Two antennas ride behind the tail of a quadcopter on this support, which must survive being knocked. It fits on two 6 mm standoffs, 38.6 mm apart, between decks 25 mm apart; from the midpoint between them on the lower deck, the outer face for a 1/4-36 SMA socket passes through a point 33 mm back and 20.35 mm up, with the socket's axis rising 50° to the rear, and a T antenna with a barrel 4.6 mm across and 38 mm long lies crosswise 32.5 mm back and 4.85 mm up. The socket comes from below, its 8 mm hexagon must not turn while a 178 mm, 10 g antenna is tightened, both coaxial leads arrive from the front, and 2,000 mounts are needed a year.

An antenna on a rigid bracket would break at its connector, so I mould the mount in TPU, which bends and comes back.

Two sleeves, bored 5.85 mm, grip the standoffs and are trapped between the decks. A tie 3.6 mm thick runs back from each to a round-shouldered hoop. Its sloping crown is the socket's panel, 2.5 mm thick, with a 6.5 mm hole that is drilled after moulding because it slants to the direction in which the mould opens. Two ribs under the panel stand 8.1 mm apart and keep the hexagon from turning.

The hoop is hollow from below, which saves material and leaves room for the leads, and these enter under its front bar. The T antenna snaps up into a 4.3 mm seat in each side wall, past lips 3.7 mm apart. The hoop has 3° of draft, so that the halves of the mould shut on leaning faces.

The part in FreeCAD (millimetres):

```python
"""Tail mount. Two sleeves and two ties carry a round-shouldered hoop, whose raked crown is the panel of the SMA socket. A plain bar joins its sides in front of one wide pocket.
The origin is on the lower deck, 99 mm in front of the midpoint between the standoffs; +y points to the rear and +z up."""

import math
import FreeCAD as App
import Part
from FreeCAD import Vector

BUTTON_HEAD = 1.65  # ISO 7380 M3: the aircraft stands on these heads
BOTTOM_T = 2
ARM_T = 6
MIDDLE_T = 2.5
BODY_H = 25  # clear height between the decks
Z_BOTTOM = BUTTON_HEAD
Z_ARM = Z_BOTTOM + BOTTOM_T
Z_MIDDLE = Z_ARM + ARM_T
Z_DECK = Z_MIDDLE + MIDDLE_T
TAIL_POST = (19.3, 99)
POST_D = 6
SLEEVE_D = 10.4
SLEEVE_BORE, CLIP_GRIP = POST_D - 0.15, 0.3  # the polyurethane grips the standoffs, lightly enough for a hand to push it on, and the T antenna
SMA_AT, RAKE = (132, 32.5), 50
SMA_HOLE = 6.5
SMA_FLATS = 8
KEY_RIB = 1.8
KEY_PLAY = 0.1
HOOP_HALF_W, HOOP_FRONT, HOOP_REAR, HOOP_CORNER_R, HOOP_SHOULDER_R, HOOP_EDGE_R = 19, 115.5, 139.5, 10, 10, 1.2
HOOP_DRAFT = 3  # the mould's halves shut on each other in the hoop's walls
BAR_UNDER, POCKET_REAR, POCKET_R = 12, 126.5, 4
HOOP_WALL, PANEL_T = 3, 2.5  # the hoop is hollow from below
TIE_BAR_X, TIE_BAR_T, TIE_BAR_H, TIE_BAR_TOP = 15.8, 3.6, 14, 24  # from each sleeve up to the hoop
DIPOLE_Y = 131.5
DIPOLE_Z = 17
DIPOLE_D = 4.6
DRAFT = 0.6  # of the moulded pieces
SLOPE = math.tan(math.radians(DRAFT))


def both(*points):
    """Points and their mirror images across the centre line."""
    return [(side * x, y) for x, y in points for side in (1, -1)]


TAIL_PLANE = App.Placement(Vector(0, *SMA_AT), App.Rotation(Vector(1, 0, 0), RAKE - 90))
SMA_PANEL = App.Placement(TAIL_PLANE.Base - Vector(0, 0, Z_DECK), TAIL_PLANE.Rotation)  # the same plane in the tail mount


def drafted_block(x_min, x_max, y_min, y_max, height, draft):
    """A block on the lower deck whose four sides lean inward by the draft."""
    d = height * math.tan(math.radians(draft))
    across = Part.Face(Part.makePolygon([
        Vector(x_min, y_min - 1, 0),
        Vector(x_max, y_min - 1, 0),
        Vector(x_max - d, y_min - 1, height),
        Vector(x_min + d, y_min - 1, height),
        Vector(x_min, y_min - 1, 0),
    ])).extrude(Vector(0, y_max - y_min + 2, 0))
    along = Part.Face(Part.makePolygon([
        Vector(x_min - 1, y_min, 0),
        Vector(x_min - 1, y_max, 0),
        Vector(x_min - 1, y_max - d, height),
        Vector(x_min - 1, y_min + d, height),
        Vector(x_min - 1, y_min, 0),
    ])).extrude(Vector(x_max - x_min + 2, 0, 0))
    return across.common(along)


def sleeve():
    """Goes over a standoff. It is as high as that, +0.15/0, so that the frame screws clamp it between the decks."""
    return Part.makeCone(SLEEVE_D / 2, SLEEVE_D / 2 - BODY_H * SLOPE, BODY_H)


def sleeve_bore():
    """Straight, with a lead-in at its foot"""
    bore = SLEEVE_BORE / 2
    lead_in = Part.makeCone(bore + 0.5, bore, 0.5)
    return lead_in.fuse(Part.makeCylinder(bore, BODY_H - 0.5, Vector(0, 0, 0.5)))


def hoop_prism(inset, rear, radius):
    """A plan that is square in front and round behind, drawn up with the hoop's draft; it stands in from the hoop's front and sides by the inset."""
    half = HOOP_HALF_W - inset
    top_radius = radius - BODY_H * math.tan(math.radians(HOOP_DRAFT))
    prism = drafted_block(-half, half, HOOP_FRONT + inset, rear, BODY_H, HOOP_DRAFT)
    square = Part.makeBox(radius + 1, radius + 1, BODY_H + 2, Vector(0, 0, -1))
    quarter = Part.makeCone(radius, top_radius, BODY_H, Vector(0, 0, 0), Vector(0, 0, 1), 90)
    corners = []
    for x, angle in ((half - radius, 0), (radius - half, 90)):
        centre = Vector(x, rear - radius, 0)
        prism = prism.cut(square.rotated(Vector(0, 0, 0), Vector(0, 0, 1), angle).translated(centre))
        corners.append(quarter.rotated(Vector(0, 0, 0), Vector(0, 0, 1), angle).translated(centre))
    return prism.fuse(corners).removeSplitter()


def hoop_arch(half, under, radius):
    """A round-shouldered vault along the raked panel, so far under its face."""
    arch = Part.makeBox(2 * half, 4 * BODY_H, 3 * BODY_H, Vector(-half, -2 * BODY_H, -under - 3 * BODY_H))
    arch = arch.makeFillet(radius, [e for e in arch.Edges if abs(e.CenterOfMass.y) < 1])
    return arch.transformed(SMA_PANEL.toMatrix())


def hoop_outside():
    hoop = hoop_prism(0, HOOP_REAR, HOOP_CORNER_R)
    hoop = hoop.common(hoop_arch(HOOP_HALF_W + 0.5, 0, HOOP_SHOULDER_R)).removeSplitter().Solids[0]
    return hoop.makeFillet(HOOP_EDGE_R, [e for e in hoop.Edges if e.BoundBox.ZMin > 1])


def hoop_room():
    """What is hollow in the hoop: the vault under the panel, the pocket that opens upward behind the bar, the way for the leads under the bar, and a clip for the T antenna in each side."""
    inside, seat = HOOP_HALF_W - HOOP_WALL, (DIPOLE_D - CLIP_GRIP) / 2
    lip, under_bar = seat - 0.3, inside - 1
    room = hoop_prism(HOOP_WALL, HOOP_REAR - HOOP_WALL, HOOP_CORNER_R - HOOP_WALL)
    room = room.common(hoop_arch(inside + 0.5, PANEL_T, HOOP_SHOULDER_R - HOOP_WALL))
    for x, y in both(((SMA_FLATS + KEY_PLAY + KEY_RIB) / 2, 0)):
        rib = Part.makeBox(KEY_RIB, BODY_H, KEY_RIB, Vector(x - KEY_RIB / 2, y - BODY_H / 2, -PANEL_T - KEY_RIB))
        room = room.cut(rib.transformed(SMA_PANEL.toMatrix()))
    room = room.fuse(hoop_prism(HOOP_WALL, POCKET_REAR, POCKET_R)).removeSplitter()
    leads = drafted_block(-under_bar, under_bar, HOOP_FRONT - 2 * HOOP_WALL, HOOP_FRONT + 2 * HOOP_WALL, BAR_UNDER, HOOP_DRAFT)
    room = room.fuse(leads).removeSplitter()

    reach = HOOP_HALF_W + 1
    centre = Vector(-reach, DIPOLE_Y, DIPOLE_Z - Z_DECK)
    clip = Part.makeCylinder(seat, 2 * reach, centre, Vector(1, 0, 0))
    points = [(-lip, 0), (-lip, -2), (-lip - 1, Z_DECK - DIPOLE_Z), (lip + 1, Z_DECK - DIPOLE_Z), (lip, -2), (lip, 0), (-lip, 0)]
    mouth = Part.Face(Part.makePolygon([centre + Vector(0, y, z) for y, z in points]))
    clip = clip.fuse(mouth.extrude(Vector(2 * reach, 0, 0))).removeSplitter()
    return room.fuse(clip).removeSplitter()


def sma_hole(reach):
    hole = Part.makeCylinder(SMA_HOLE / 2, PANEL_T + reach, Vector(0, 0, -PANEL_T))
    return hole.transformed(SMA_PANEL.toMatrix())


tie_rear = HOOP_FRONT + HOOP_WALL
tie = drafted_block(TIE_BAR_X - TIE_BAR_T / 2, TIE_BAR_X + TIE_BAR_T / 2, TAIL_POST[1], tie_rear, BODY_H, DRAFT)
above = Part.Face(Part.makePolygon([
    Vector(0, TAIL_POST[1], TIE_BAR_H),
    Vector(0, tie_rear, TIE_BAR_TOP),
    Vector(0, tie_rear, BODY_H + 1),
    Vector(0, TAIL_POST[1], BODY_H + 1),
    Vector(0, TAIL_POST[1], TIE_BAR_H),
]))
tie = tie.cut(above.extrude(Vector(2 * TIE_BAR_X, 0, 0)))

mount = hoop_outside().cut(hoop_room()).cut(sma_hole(1))
mount = mount.fuse([tie, tie.mirror(Vector(0, 0, 0), Vector(1, 0, 0))]).removeSplitter()
posts = [Vector(x, y, 0) for x, y in both(TAIL_POST)]
mount = mount.fuse([sleeve().translated(post) for post in posts]).removeSplitter()
for post in posts:
    mount = mount.cut(sleeve_bore().translated(post))

result = mount.removeSplitter()
Part.show(result)
```
